- Body of a floor robot's squeegee. It holds two rubber blades and leads air and water from between them to a suction pipe.
- Datum: x from the centre plane, y rearward, z above the floor, in mm.
- Front blade: on an arc of radius 1,700 through y 370. Rear blade: radius 820 through y 418. Both are 3 thick, reach from the floor to z 60, and are clamped by steel straps out to x ±338.
- M5 strap screws at z 50: front at x ±40, ±150, ±260; rear at ±50, ±170, ±280.
- Suction pipe: 38 outside, upright at y 394, welded in.
- On top, at z 60: an arm held by M6 hand knobs at x ±55, y 393, and two wheel brackets with M5 screws at x ±91, y 379 and 401.
- Suction up to 10 kPa, about 240 N downward. It may snag on door sills.
- Always wet.
- 1,000 a year.

Two different arcs make a crescent, 48 mm deep in the middle and 9 mm at the tips, with a hollow underneath. Milling that from plate would turn most of it into chips, and bent sheet can't follow both arcs. A sand casting in A356 gives the shape directly and can be welded to the pipe. At 1,000 a year a simple pattern is enough.

The top is 20 mm thick, so M5 threads fit into its edges and its upper face. Below it two lips run down to z 18. They back the blades, which the suction would otherwise fold inward, and leave the lowest 18 mm of rubber free to bend. The lips thicken from 4 to 5 mm upward, as draft inside and out. The outer faces have 1° all round, since a pattern that stood upright for 42 mm would tear the sand. They widen upward from z 18 by 0.7 mm a side, and meet the blades' arcs at z 60. The blades lean with them by 1° and touch the floor 1 mm further in, which does no harm. The channel between the lips ends at x ±255; beyond that the beam is solid. Its roof is 37.3 mm wide in the middle, so the pipe stands on a ledge of 0.3 mm at front and rear.

The blades bear on the cast faces, since rubber evens out the roughness. Only the pipe's bore and the screw holes are machined, in a jig.

The part in build123d (millimetres):

```python
"""Squeegee beam."""

from math import asin, cos
from build123d import *

SIDES = (1, -1)  # left, right
UP = (0, 0, 1)
DOWN = (0, 0, -1)
BEAM_FRONT, BEAM_REAR = (370, 1700), (418, 820)  # y at the middle, radius
BEAM_HALF, BEAM_Z, BEAM_T = 338, 40, 20
BEAM_TOP = BEAM_Z + BEAM_T
LIP_Z, LIP_T, CHANNEL_HALF = 18, (4, 4.6), 260  # two lips back the blades against the suction
FOOT_INSET = 0.74  # 1 degree of draft on the outer faces, which meet the blades' arcs at the top
STRAP_THREAD = (9.5, 12)
FRONT_SCREW_X, REAR_SCREW_X = (-260, -150, -40, 40, 150, 260), (-280, -170, -50, 50, 170, 280)
SUCTION_D = 38
KNOB_X = 55
KNOB_Y = 393
SUPPORT_SCREWS = [(91, 379), (91, 401)]


def frame(at, up=UP, x=None):
    """A place whose z points along up."""
    return Location(Plane(at, x_dir=x, z_dir=up))


def both(points):
    """The points, and their mirror images on the right side."""
    return [(s * p[0], *p[1:]) for s in SIDES for p in points]


def rod(at, way, d, length, d_end=None):
    """A cylinder, or a cone that ends at d_end."""
    plane = Plane(at, z_dir=way)
    return Solid.make_cone(d / 2, d_end / 2, length, plane) if d_end else Solid.make_cylinder(d / 2, length, plane)


def holes(points, d, way=UP, depth=20):
    """Holes that reach half their depth to each side of the points."""
    return [rod(Vector(p) - Vector(way) * depth / 2, way, d, depth) for p in points]


def cut(*shapes):
    """Takes the shapes away from the part that is being built."""
    add(list(shapes), mode=Mode.SUBTRACT)


SPIGOT_Y = (BEAM_FRONT[0] + BEAM_REAR[0]) / 2
STRAP_SCREW_Z = BEAM_Z + BEAM_T / 2


def on_arc(arc, x, z, out=0):
    """A place on a face of the beam, out behind it, with z pointing rearward."""
    y, radius = arc
    normal = Vector(x / radius, cos(asin(x / radius)), 0)
    return frame(Vector(0, y - radius, z) + normal * (radius + out), normal, UP)


def beam_outline(grow=0, half=BEAM_HALF):
    """A crescent between the arcs of the two blades."""
    with BuildSketch() as sketch:
        with Locations((0, SPIGOT_Y)):
            Rectangle(2 * (half + grow), 200)
        for (y, radius), more, mode in ((BEAM_REAR, grow, Mode.INTERSECT), (BEAM_FRONT, -grow, Mode.SUBTRACT)):
            with Locations((0, y - radius)):
                Circle(radius + more, mode=mode)
    return sketch.face()


def beam_body():
    """The outer form, which widens upward as draft."""
    return Solid.make_loft([(Pos(0, 0, z) * beam_outline(-inset)).outer_wire() for z, inset in ((LIP_Z, FOOT_INSET), (BEAM_TOP, 0))], ruled=True)


def beam_channel():
    """The air's way between the two lips, with draft. It is set in as far as the beam's foot, so that the lips are 4 thick there."""
    return Solid.make_loft([(Pos(0, 0, z) * beam_outline(-FOOT_INSET - wall, CHANNEL_HALF)).outer_wire() for z, wall in zip((LIP_Z - 1, BEAM_Z), LIP_T)], ruled=True)


with BuildPart() as part:
    add(beam_body())
    cut(beam_channel())
    cut(rod((0, SPIGOT_Y, BEAM_Z), UP, SUCTION_D + 0.1, BEAM_T), *holes(both([(KNOB_X, KNOB_Y, BEAM_TOP)]), 6, depth=60))
    cut(*[rod((*at, BEAM_TOP), DOWN, d, depth) for at in both(SUPPORT_SCREWS) for d, depth in zip((5, 4.2), STRAP_THREAD)])
    for arc, xs, way in ((BEAM_FRONT, FRONT_SCREW_X, UP), (BEAM_REAR, REAR_SCREW_X, DOWN)):
        cut(*[on_arc(arc, x, STRAP_SCREW_Z) * rod(Vector(way) * -1, way, d, depth + 1) for x in xs for d, depth in zip((5, 4.2), STRAP_THREAD)])

result = part.part
```
